At one end of a robot's platform a fitter steps up across the open gap between two frame beams. This part is what the foot stands on. Dimensions are from the centre of the lift plate that lies below; x runs along the beams, toward the deck.

- Beams: tops level, inner faces at y = ±110 mm, each 80 mm wide, with edges rounded to 9 mm.
- Threads in the beams: M5 at x = −285 and +175, y = ±128 mm.
- A cross beam, equally high, begins at x = −285 mm and runs outward. The deck's edge is an arc of 930 mm radius about x = +1,135 mm, y = −400 mm; it runs from x = +240 mm at one beam to +380 mm at the other.
- Load: a fitter's 1,000 N on one foot, anywhere.
- The four lift bolts, on a 150 mm square 85 mm below the beams' tops, must be seen and felt without removing the part.
- Outdoors; 20 a year.

A foot's load over a 220 mm gap suits a plain plate. I use 6 mm aluminium, 280 mm wide and up to 673 mm long, which one person lifts off easily. It laps 30 mm onto each beam and 30 mm onto the cross beam. Its other end follows the deck 10 mm off, on an arc of 940 mm radius about the same centre as the deck's. A straight end, 35 mm short of the deck's nearest point, would leave a gap that grows to about 175 mm toward the other beam, and a foot can go through there.

The weakest strip is the 188 mm between the opening and the deck's end. It slants with that end, so between the flats of the beams' tops it spans 264 mm. With 1,000 N at its mid-span the stress is 1,000 × 264 / 4 / (188 × 6² / 6) = 59 MPa, against a yield of about 240 MPa. Even 100 mm of it, along the plate's edge, bears the foot, at 1,000 × 264 / 4 / (100 × 6² / 6) = 110 MPa.

A 150 mm round opening over the lift plate's centre lets a hand through to the bolts. It lies off the plate's middle, because the plate is placed by the beams' threads and not by the lift.

Without a cover, a boot's toe or heel could drop about 90 mm into the opening. So it has a lid: a 190 mm disc of 4 mm aluminium, on two countersunk M5 × 10 screws in threads tapped in the plate at x = 0, y = ±85 mm. With these out the lid lifts off, and the bolts are seen and felt while the plate stays. The lid stands 4 mm proud; button heads would add nearly 3 mm for a boot to catch on, so the screws are sunk. Even a strip of the lid 100 mm wide bears the foot, at 1,000 × 150 / 4 / (100 × 4² / 6) = 141 MPa.

Four 5.5 mm holes take M5 screws. Outline, opening and holes are laser-cut, the corners are rounded to 8 mm, and powder coating protects the plate. The lid is cut and coated likewise, and the plate's two threads are plugged meanwhile. Plain powder is slippery in the wet, so the tops of plate and lid are roughened and get a rolled coat of two-part polyurethane with aluminium oxide grit. It is left off under the lid and the screws' heads, which need a flat seat, and is renewed when it has worn smooth.

The part in build123d (millimetres); the lid is drawn too, as a piece of its own:

```python
"""Step plate. Here x counts from the platform's middle, so the lift plate's centre is at x = -1135; the plate's underside is z = 0."""

from collections import namedtuple
from math import hypot, radians, tan
from build123d import *

LEAD = 0.5  # lead-in chamfer
TAP_DRILL = {2.5: 2.05, 3: 2.5, 4: 3.3, 5: 4.2, 6: 5, 8: 6.8, 10: 8.5, 12: 10.2}
CLEARANCE = {2.5: 2.9, 3: 3.4, 4: 4.5, 5: 5.5, 6: 6.6, 8: 9, 10: 11, 12: 13.5}
HEAD = {2.5: 4.5, 3: 5.5, 4: 7, 5: 8.5, 6: 10, 8: 13, 10: 16, 12: 18}  # ISO 4762
DRILL_POINT = 118
BEAM_Y = 150
LIFT_X = 1135
DECK_T = 6
DECK_R, DECK_Y, DECK_GAP = 930, -400, 10  # the deck's arc, and the plate's gap to it
STEP_END, STEP_SCREW_X, STEP_HOLE = -1450, (-1420, -960), 150
LID_D, LID_T, LID_SCREW, LID_SINK = 190, 4, 85, 12  # the screws: from the lid's middle, and their countersinks
Holes = namedtuple("Holes", "places d depth through tap thread recess sink ream fine", defaults=(False, 0, 0, None, 0, False, 0))


def tapped(places, m, thread):
    """Holes tapped right through."""
    return Holes(list(places), TAP_DRILL[m], thread, True, m, thread)


def passing(places, m, depth, counterbore=0, sink=0):
    """Clearance holes, plain, counterbored or countersunk."""
    return Holes(list(places), CLEARANCE[m], depth, True, recess=(HEAD[m] + 1, counterbore) if counterbore else None, sink=sink)


def drill(*patterns):
    """Cuts patterns of holes into the part being built; each hole goes down its place's z."""
    for h in patterns:
        r = h.d / 2
        side = [(r, 0), (r, -h.depth)]
        if h.tap:
            side = [(h.tap / 2, 0), (h.tap / 2, -h.thread)] + ([] if h.through else [(r, -h.thread), (r, -h.depth)])
        if h.recess:
            side[:1] = [(h.recess[0] / 2, 0), (h.recess[0] / 2, -h.recess[1]), (r, -h.recess[1])]
        if h.sink:
            side[:1] = [(h.sink / 2, 0), (r, r - h.sink / 2)]
        tip = -h.depth - (0 if h.through else r / tan(radians(DRILL_POINT / 2)))
        with Locations(*h.places):
            add(spun([(0, LEAD), (side[0][0] + LEAD * bool(h.sink), LEAD), *side[1:], (0, tip)]), mode=Mode.SUBTRACT)


def chamfered(points):
    """An outline whose corners (u, v, size) are broken."""
    out = []
    for before, here, after in zip(points[-1:] + points[:-1], points, points[1:] + points[:1]):
        if len(here) == 2:
            out.append(here)
            continue
        for other in (before, after):
            share = here[2] / hypot(other[0] - here[0], other[1] - here[1])
            out.append((here[0] + (other[0] - here[0]) * share, here[1] + (other[1] - here[1]) * share))
    return out


def half_section(points):
    """The face (radius, z) that a round part is revolved from."""
    return Face(Wire.make_polygon([(r, 0, z) for r, z in chamfered(list(points))]))


def spun(points):
    return Solid.revolve(half_section(points), 360, Axis.Z)


def outline(points, plane=Plane.XY):
    """A sketch of straight lines, whose corners (u, v, radius) are rounded."""
    with BuildSketch(plane) as sketch:
        Polygon(*[p[:2] for p in points], align=None)
        for u, v, r in (p for p in points if len(p) == 3):
            fillet(sketch.vertices().sort_by_distance((u, v, 0))[0], r)
    return sketch.sketch


def mirrored(points):
    """The right half of an outline, completed about u = 0."""
    return [*points, *[(-p[0], *p[1:]) for p in reversed(points)]]


UP = Rot(0, 0, 0)


def grid(xs, ys, zs, facing=UP):
    return [Pos(x, y, z) * facing for x in xs for y in ys for z in zs]


def both(value, about=0):
    return (about - value, about + value)


def step_places(z):
    return grid(STEP_SCREW_X, both(BEAM_Y - 22), [z])


def lid_places(x, z):
    return grid([x], both(LID_SCREW), [z])


def rectangle(width, depth, radius, x=0, y=0):
    return [(x + u, y + v, radius) for u, v in mirrored([(width / 2, -depth / 2), (width / 2, depth / 2)])]


def flat_plate(shape, thickness, windows=(), holes=()):
    """A plate on z = 0, from a diameter or a sketch; windows are (middle, diameter) or outlines."""
    with BuildPart() as plate:
        with BuildSketch():
            Circle(shape / 2) if isinstance(shape, int) else add(shape)
            for window in windows:
                if isinstance(window, list):
                    add(outline(window), mode=Mode.SUBTRACT)
                else:
                    with Locations(window[0]):
                        Circle(window[1] / 2, mode=Mode.SUBTRACT)
        extrude(amount=thickness, dir=(0, 0, 1))
        drill(*holes)
    return plate.part


def step_shape():
    """A strip that runs in under the deck's arc, and is cut off along it."""
    with BuildSketch() as shape:
        add(outline(rectangle(-STEP_END, 2 * BEAM_Y - 20, 8, STEP_END / 2)))
        with Locations((0, DECK_Y)):
            Circle(DECK_R + DECK_GAP, mode=Mode.SUBTRACT)
        fillet(shape.vertices().sort_by(Axis.X)[-2:], 8)
    return shape.sketch


# The tops of both get an anti-slip coat with grit, but not where lid and screw heads bear.
STEP_PLATE = (step_shape(), DECK_T, [((-LIFT_X, 0), STEP_HOLE)], [passing(step_places(DECK_T), 5, DECK_T), tapped(lid_places(-LIFT_X, DECK_T), 5, DECK_T)])
LID = (LID_D, LID_T, [], [passing(lid_places(0, LID_T), 5, LID_T, sink=LID_SINK)])

lid = flat_plate(*LID)  # a piece of its own, drawn about its middle
result = flat_plate(*STEP_PLATE)
```
